Four posts hold the tank floor of a cleaning robot above its base plate. Each stands on the plate's top face, 4.76 mm thick, and carries a 2.28 mm steel sheet whose underside must lie 110 mm higher; both sheets have a 6.6 mm hole on the post's axis. A post carries up to 200 N down and must keep the frame from swaying. A pump stands 10 mm from the axis of one of them, and the air is damp. With 3,000 robots a year, 12,000 are needed.

The length must be right and the ends square; the 200 N hardly matters. I turn the pillar from 16 mm 6061-T6 bar and face both ends to 110 mm. Aluminium needs no plating in damp air.

An M6 thread in each end lets one size of screw, 16 mm long, serve above and below. Through the thin sheet the screw reaches 13.7 mm into the pillar, so the thread is 15.6 mm deep, over a hole drilled to 19.8.

The diameter is generous for the screw's clamping force. About 6 kN presses on the ring between the 6.6 mm hole and the 15 mm face left by the chamfer: 6,000 / 142 = 42 MPa, well within the alloy. The 16 mm bar also passes the pump with 2 mm to spare. All four are alike, so none can be fitted in the wrong place.

The model, in build123d:

```python
"""Pillar."""

import math
from build123d import *

TAP_DEPTH, DRILL_DEPTH = 2.6, 3.3  # of blind threads in bars, in diameters
PILLAR_D, PILLAR_L = 16, 110
Z = Vector(0, 0, 1)


def outline(points, r=0, inset=0):
    """A polygon with rounded corners (a third number is that corner's own radius), drawn inset all round."""
    spots = [Vector(p[0], p[1]) for p in points]
    hand = math.copysign(1, sum(a.cross(b).Z for a, b in zip(spots, spots[1:] + spots[:1])))
    corners = []
    for k, spot in enumerate(spots):
        a, b = (spot - spots[k - 1]).normalized(), (spots[(k + 1) % len(spots)] - spot).normalized()
        spot += Z.cross(a + b) * (hand * inset / (1 + a.dot(b)))
        radius, turn = points[k][2] if len(points[k]) > 2 else r, math.atan2(a.cross(b).Z, a.dot(b))
        if radius:
            radius = max(radius - inset * hand * math.copysign(1, turn), 0.5)
            leg = radius * abs(math.tan(turn / 2))
            corners.append((spot - a * leg, spot + (b - a).normalized() * (radius / math.cos(turn / 2) - radius), spot + b * leg))
        else:
            corners.append((spot,))
    with BuildSketch() as sketch:
        with BuildLine():
            for before, corner in zip(corners[-1:] + corners, corners):
                if (corner[0] - before[-1]).length > 1e-6:
                    Line(before[-1], corner[0])
                if len(corner) == 3:
                    ThreePointArc(*corner)
        make_face()
    return sketch.face()


def turned(profile, at=(0, 0)):
    """A profile of (radius, z) revolved about an upright axis."""
    return Pos(*at) * Solid.revolve(Plane.XZ * outline(profile), 360, Axis.Z)


def cut(*solids):
    add(list(solids), mode=Mode.SUBTRACT, clean=False)


def tapped_ends(d, pitch, length):
    """A thread, over a drilled hole, in both ends of a bar."""
    thread, drilled = TAP_DEPTH * d, DRILL_DEPTH * d
    hole = turned([(0, 0), (d / 2, 0), (d / 2, thread), ((d - pitch) / 2, thread), ((d - pitch) / 2, drilled), (0, drilled + 0.3 * (d - pitch))])
    cut(hole, Pos(0, 0, length) * Rot(180, 0, 0) * hole)


with BuildPart() as p:
    Cylinder(PILLAR_D / 2, PILLAR_L, align=(Align.CENTER, Align.CENTER, Align.MIN))
    chamfer(p.edges().filter_by(GeomType.CIRCLE), 0.5)
    tapped_ends(6, 1, PILLAR_L)

result = p.part
```
